A small circuit board, 60 x 40 mm, reads a glass pH electrode, whose 59 mV per pH come from a very high resistance, while stepper drivers switch on a board close by; it needs a grounded screen over its parts. The screen rests on four metal spacers 15 mm above the board, with M3 screws on 52 x 32 mm that also hold the board, and from the board's middle the electrode's thin lead enters at (17, 0) through a split grommet made for an 11 mm hole in 1 mm sheet. A 2 mm signal lead leaves over the short edge at x -30, nothing loads the piece, and 60 are made a year.

The screen has to cover the board's face and long sides and let the signal lead out at one end. A channel does that with two bends: 1 mm 5052, laser-cut and folded with 1 mm inside radius. The sheet's thickness follows from the grommet.

It is 60 mm long like the board and 46 mm wide outside, so its legs stand 2 mm outside the board's edges. They are 14 mm high overall and end 2 mm above the board's surface, clear of tracks and solder. Four 3.4 mm holes sit over the spacers, which also ground it, so the aluminium stays bare.

Both short ends are open. That lets the signal lead out without another hole, but it leaves a gap toward the drivers. Whether the reading picks anything up there is to be tested; closed ends would need two more bends.

CAD program (build123d, mm):

```python
"""Board shield. x and y run from the board's middle; z = 0 lies on the spacers, 15 above the board's surface."""

from build123d import *

CLEARANCE = {2: 2.4, 2.5: 2.9, 3: 3.4, 4: 4.5, 5: 5.5, 6: 6.6}
BOARD_INSET = 4
CONTROLLER_SIZE = (150, 80)
AMPLIFIER_SIZE = (60, 40)
SHIELD_T = 1
SHIELD_R = 1
SHIELD_LEG = 14
SHIELD_W = AMPLIFIER_SIZE[1] + 6
COAX_AT = (17, 0)
COAX_HOLE = 11
UP = (0, 0, 1)
RIGHT = (1, 0, 0)
AFT = (0, 1, 0)
UNDER = (Align.CENTER, Align.CENTER, Align.MAX)
CUT = Mode.SUBTRACT


def at(point, normal=UP, x=None):
    """A place whose z axis is the normal."""
    return Location(Plane(origin=point, z_dir=normal, x_dir=x or (AFT if normal[0] else RIGHT)))


def on(z, points, normal=UP):
    """Places at the points (x, y) of the level z."""
    return [at((x, y, z), normal) for x, y in points]


def grid(along, across, centre=(0, 0)):
    return [(centre[0] + sx * along / 2, centre[1] + sy * across / 2) for sx in (-1, 1) for sy in (-1, 1)]


def drill(places, d, depth):
    with Locations(*places):
        Cylinder(d / 2, depth, align=UNDER, mode=CUT)


def outline(points, radius=0, plane=Plane.XY):
    """A polygon's face; its corners have the radius, or their own as a third number."""
    with BuildSketch() as sketch:
        Polygon(*[p[:2] for p in points], align=None)
        for p in points:
            if r := p[2] if len(p) > 2 else radius:
                fillet(sketch.vertices().sort_by_distance((*p[:2], 0))[0], r)
    face = sketch.face()
    return plane * (face if face.normal_at().Z > 0 else -face)


def bent(points, thickness, radius, plane=Plane.XY):
    """The section of a bent sheet whose outer face runs anticlockwise through the points."""
    ways = [(Vector(b) - Vector(a)).normalized() for a, b in zip(points, points[1:])]
    inward = [Vector(-w.Y, w.X) for w in ways]
    mitres = [inward[0], *((a + b) / (1 + a.dot(b)) for a, b in zip(inward, inward[1:])), inward[-1]]
    inner = [tuple(Vector(p) + m * thickness)[:2] for p, m in zip(points, mitres)]
    rounded = lambda line, r: [line[0], *((*p, r) for p in line[1:-1]), line[-1]]
    return outline(rounded(points, radius + thickness) + rounded(inner, radius)[::-1], plane=plane)


def board_holes(size, centre=(0, 0)):
    """One in each corner, and on the long controller two more midway."""
    along, across = (side - 2 * BOARD_INSET for side in size)
    return grid(along, across, centre) + grid(0, across, centre)[:2] * (size == CONTROLLER_SIZE)


half, leg = SHIELD_W / 2, SHIELD_T - SHIELD_LEG
with BuildPart() as shield:
    extrude(bent([(half, leg), (half, SHIELD_T), (-half, SHIELD_T), (-half, leg)], SHIELD_T, SHIELD_R, Plane.YZ.offset(-AMPLIFIER_SIZE[0] / 2)), AMPLIFIER_SIZE[0])
    drill(on(SHIELD_T, board_holes(AMPLIFIER_SIZE)), CLEARANCE[3], SHIELD_T)
    drill(on(SHIELD_T, [COAX_AT]), COAX_HOLE, SHIELD_T)

result = shield.part
```
